A cabinet lock's cam must turn exactly 90° between hard stops, and this part, which turns with the cam, has to meet them with up to 1.5 N m. It sits on a driver's shoulder, round a 7 mm square with 1.2 mm corner radii, and the cam is clamped on its back; measured from that shoulder, the fixed housing has a 16 mm recess whose floor is 0.3 mm in front and whose rim ends 1.2 mm behind, and the cam's 18 mm hub must run clear of that rim. Two opposite lugs in the recess, each 45° wide, reach in to radius 6.4, and in the locked position the square's flats are parallel to the line through the lugs' middles. Yearly need: 300,000, for indoor use.

Flat steel does the whole job: 1.5 mm sheet, square pierced, outline blanked, then tumbled and zinc plated. The thickness lifts the cam 0.3 mm clear of the housing's rim.

Two ears meet both lugs at once, which halves the load and keeps it balanced. Half a turn less one 45° lug and 90° of swing leaves 45° for each ear. The ears are centred on the square's diagonal, so one side touches at locked and the other after the quarter turn.

They reach radius 7.7, 0.3 mm inside the recess, and overlap the lugs by 1.3 mm. Each takes 1,500 / (2 × 7.05) ≈ 106 N. On the 0.8 × 1.2 mm that stays flat between the rounded corners, that is about 110 MPa.

The hub is 12.2 mm across. It passes the lugs with 0.3 mm to spare and leaves 1.5 mm of metal, one thickness, at the corners of the 7.15 mm square hole.

The part in CadQuery (millimetres):

```python
"""Stop washer."""

from math import cos, radians, sin
import cadquery as cq

SWING = 90
LUG_ANGLE = 45
SQUARE = 7
SQUARE_R = 1.2
SQUARE_HOLE = SQUARE + 0.15
STOP_D, STOP_T, EAR_R, EAR_CORNER_R = 12.2, 1.5, 7.7, 0.3
EAR_ANGLE = 180 - SWING - LUG_ANGLE

x, y = EAR_R * cos(radians(EAR_ANGLE / 2)), EAR_R * sin(radians(EAR_ANGLE / 2))
middle = -(LUG_ANGLE + EAR_ANGLE) / 2

ear = (
    cq.Workplane("XY")
    .lineTo(x, -y)
    .threePointArc((EAR_R, 0), (x, y))
    .close()
    .extrude(STOP_T)
    .rotate((0, 0, 0), (0, 0, 1), middle)
)

square_hole = (
    cq.Workplane("XY")
    .rect(SQUARE_HOLE, SQUARE_HOLE)
    .extrude(STOP_T)
    .edges("|Z")
    .fillet(SQUARE_R)
)

washer = (
    cq.Workplane("XY")
    .circle(STOP_D / 2)
    .extrude(STOP_T)
    .union(ear)
    .union(ear.rotate((0, 0, 0), (0, 0, 1), 180))
    .edges("|Z")
    .filter(lambda e: abs(e.Center().y) > 1)
    .fillet(EAR_CORNER_R)
    .cut(square_hole)
)

result = washer
```
